We need 40,000 small pivot pins a year for swinging tube holders in a hand centrifuge.

Take the flat on the holder's hoop as the datum. The flat is 2.2 mm high and 7.2 mm long, on 17-4PH stainless wire, and the pin is joined to it for good. The frame's thrust face lies 1.35 mm out from the flat when the hoop is central. Behind that face is a 2.7 mm hole through 1.52 mm of hardened sheet, in which the pin turns. Allow 0.2 to 0.3 mm of side play at each pin. Pins go into their holes from the hoop's side before the hoop is fitted. Beyond the sheet there is free space.

The pull at top speed is 173 N across the pin. Stress may reach a third of yield. Cleaning is by detergent, ethanol and autoclave.

A head and a shank are all this pin needs, so it is cold-headed from wire in one blow. The material is stainless 17-4PH, the same as the hoop, so the two can be laser-welded.

The head is 4 mm across and 1.1 mm high. It overhangs the flat above and below, which leaves room for a weld bead on each side. It also serves as the thrust shoulder, with 0.25 mm of play to the frame.

The shank is 2.5 mm, 0.2 mm under the hole. With the hoop slid to the far side, the load at mid-sheet acts 1.26 mm from the head: 173 × 1.26 / 1.53 = 142 MPa, against a limit of about 253. A 2 mm shank would see 277 MPa. A 0.2 mm fillet eases the root, and a 1 mm radius on the nose leads the pin into its hole. The shank is 5.5 mm long and stands out beyond the sheet.

CAD program (OpenSCAD, mm):

```openscad
// Stub. Headed weld stud; the origin is the middle of its weld face.

$fn = 96;

stub_d = 2.5;
stub_length = 5.5;
stub_end_r = 1;
// thrust shoulder and weld face
head_d = 4;
head_height = 1.1;
head_r = 0.2;

// Points of an arc about [x, y], from angle a to angle b
function arc(x, y, r, a, b, n = $fn / 4) =
    [for (i = [0 : n]) let (t = a + (b - a) * i / n) [x + r * cos(t), y + r * sin(t)]];

module section() {
    polygon(concat(
        [[0, 0]],
        arc(head_d / 2 - head_r, head_r, head_r, -90, 0),
        arc(head_d / 2 - head_r, head_height - head_r, head_r, 0, 90),
        arc(stub_d / 2 + head_r, head_height + head_r, head_r, 270, 180),
        arc(stub_d / 2 - stub_end_r, head_height + stub_length - stub_end_r, stub_end_r, 0, 90),
        [[0, head_height + stub_length]]
    ));
}

rotate_extrude() section();
```
